The rack is the push rod of a ratchet tube bender. It carries the former on its tip and is driven from below. Datum: its tip and its axis.

- Guide: 12.15 mm square; travel 100 mm.
- Former: slides onto the tip, socket 12.05 mm square and 18 mm deep, held by an M4 ball plunger 10 mm from the tip.
- Drive pawl and detent: notches at 2.5 mm pitch. Their tips are 0.4 mm wide, enter 1.05 mm and drop behind passing teeth. The pawl works 43 to 48 mm from the tip with the rack home, the detent at 64; add 100 mm at full travel.
- Thrust: 3 kN, pushing the rack back from its tip. The detent has to be pulled out under load.
- A 4 mm cross pin must meet a stop 205 mm from the tip at full travel.
- Room in the handle: 220 mm from the tip, but only 212 along the underside.
- 4,000 a year.

Bright square bar in C45 already has the section that guide and socket want, so the rack is sawn from 12 mm stock and only the teeth are milled.

There are 48 notches, from 44.9 to 164 mm, to serve both pawls over the travel. They are 1.4 mm deep, which leaves 0.35 mm under the tips. The driven face is raked 10°, which makes the detent easier to pull out under load, and the back slopes 40° to push the pawls down as it passes. Together they make a 60° notch that one angle cutter forms.

The thrust enters about 5.5 mm off the axis. Over the 10.6 mm left above the notches, bending and compression come to about 100 MPa. The toothed length is hardened on all four sides to keep it straight; the tail stays soft for the cross pin's hole at 207.5 mm. The tail is cut at 30°, so that its lower edge stays inside the handle.

CAD program (CadQuery, mm):

```python
"""Rack."""

from math import radians, tan
import cadquery as cq

RACK = 12
RACK_LENGTH = 214
TAIL_BEVEL = 30
PITCH, TOOTH_DEPTH, TOOTH_RAKE, TOOTH_SLOPE, TEETH = 2.5, 1.4, 10, 40, 48  # the raked face eases the release
FIRST_TOOTH = 44.9
CROSS_PIN_D = 4
STOP_PIN_AT = (207.5, -1.5)
CATCH_AT = 10
CATCH_D = 4


def slope(angle):
    return tan(radians(angle))


half, rake = RACK / 2, TOOTH_DEPTH * slope(TOOTH_RAKE)

profile = [(0, half), (0, -half)]
for i in range(TEETH):
    y = FIRST_TOOTH + i * PITCH
    profile += [
        (y, -half),
        (y + rake, -half + TOOTH_DEPTH),
        (y + rake + TOOTH_DEPTH / slope(TOOTH_SLOPE), -half),
    ]
profile += [(RACK_LENGTH + z * slope(TAIL_BEVEL), z) for z in (-half, half)]

rack = (
    cq.Workplane("YZ")
    .polyline(profile)
    .close()
    .moveTo(*STOP_PIN_AT)
    .circle(CROSS_PIN_D / 2)
    .extrude(half, both=True)
)
catch = cq.Workplane("XY").center(0, CATCH_AT).circle(CATCH_D / 2).extrude(RACK, both=True)

result = rack.cut(catch)
```
